Job: carry an encoder's glass disc and a small ring magnet on the rear end of a motor shaft, at up to 6000 rpm and through warm-up from a cold start. Heights run rearward from the bearing's inner ring.
- Inner ring: 10.2 mm outside; the hub stands on it and clamps it.
- Shaft: 5.99 mm, ending at 5.5, with an M3 thread; cap screw head 5.5 mm across.
- Fixed wall from 2.6 to 4.0, with a hole of about 9.3 mm; bearing grease must not reach the disc.
- Disc: 26 x 10 x 1 mm, front face at 6.4. It is centred on its track before the adhesive sets.
- Magnet: 13 x 9 x 1.2 mm, behind the disc and clear of it.
- Circuit board at 9.8, with a 6.5 mm hole for the screw head.
- 30,000 a year.

Glass bonded to aluminium would be strained at each warm-up. Stainless 430 grows with heat much as glass does, so the hub is turned from that. Bore, nose and disc seat are cut in one chucking, because any tilt between them makes the disc wobble.

The 8.4 mm nose leaves a gap of just over 0.4 mm in the wall's hole, which holds grease back. Above it an 18.4 mm flange backs the disc. The disc rests only on a narrow land, 12 mm across at 6.4. Outside that the flange lies 0.1 mm lower and makes room for adhesive, so the glue's thickness doesn't set the height. The 9.8 mm spigot leaves 0.1 mm round the disc's bore for centring.

A step at 7.6 lifts the magnet 0.2 mm off the glass. The shaft's socket is 6.0 mm deep and the shaft ends at 5.5, so the screw presses the hub onto the bearing ring. Its head sits in a 6 mm recess over a 1.2 mm web.

The part in CadQuery (millimetres):

```python
"""Disc hub. Of a steel that grows with heat much as glass does. The disc lies on a narrow land, with elastic adhesive beside it.

The hub stands on the bearing's inner ring at z = 0 and rises rearward. Names that end in _Z are places on the motor's own axis,
which runs forward from its flange face.
"""

import cadquery as cq

LEAD_IN = 0.3
CLEAR_D = {2: 2.4, 3: 3.4}
REAR_BEARING = (6, 19, 6, 10.2)
REAR_BEARING_Z = -40
SHAFT_REAR_Z = -45.5  # the shaft's rear end
NECK_D = 8.4
DISC_Z = -46.4
DISC_BORE = 10
DISC_T = 1
ELASTIC_BOND = 0.1  # round disc and magnet; the disc is centred on its track in this gap before the adhesive cures
HUB_FLANGE_D, HUB_FLANGE_T, HUB_LAND_D = 18.4, 1.9, 12
HUB_SCREW_Z = -47.2
TURN_MAGNET_BORE = 9
TURN_MAGNET_T = 1.2
TURN_MAGNET_LIFT = 0.2


def half_section(points):
    """The section of a round feature, as (radius, z) corners."""
    return cq.Workplane("XZ").polyline(points).close()


HUB_SEAT, HUB_SCREW_SEAT = REAR_BEARING_Z - DISC_Z, REAR_BEARING_Z - HUB_SCREW_Z
HUB_MAGNET_SEAT = HUB_SEAT + DISC_T + TURN_MAGNET_LIFT
HUB_L = HUB_MAGNET_SEAT + TURN_MAGNET_T
HUB_SOCKET = REAR_BEARING_Z - SHAFT_REAR_Z + 0.5
HUB_SPIGOT_D, HUB_END_D, HUB_RECESS_D = DISC_BORE - 2 * ELASTIC_BOND, TURN_MAGNET_BORE - 2 * ELASTIC_BOND, 6

bore, nose, flange, land, spigot, end = (d / 2 for d in (REAR_BEARING[0], NECK_D, HUB_FLANGE_D, HUB_LAND_D, HUB_SPIGOT_D, HUB_END_D))
hub = half_section([(bore + LEAD_IN, 0), (nose, 0), (nose, HUB_SEAT - HUB_FLANGE_T), (flange, HUB_SEAT - HUB_FLANGE_T),
                    (flange, HUB_SEAT - ELASTIC_BOND), (land, HUB_SEAT - ELASTIC_BOND), (land, HUB_SEAT), (spigot, HUB_SEAT),
                    (spigot, HUB_MAGNET_SEAT), (end, HUB_MAGNET_SEAT), (end, HUB_L - LEAD_IN), (end - LEAD_IN, HUB_L),
                    (HUB_RECESS_D / 2, HUB_L), (HUB_RECESS_D / 2, HUB_SCREW_SEAT),
                    (CLEAR_D[3] / 2, HUB_SCREW_SEAT), (CLEAR_D[3] / 2, HUB_SOCKET), (bore, HUB_SOCKET), (bore, LEAD_IN)]
                   ).revolve(360, (0, 0, 0), (0, 1, 0))

result = hub
```
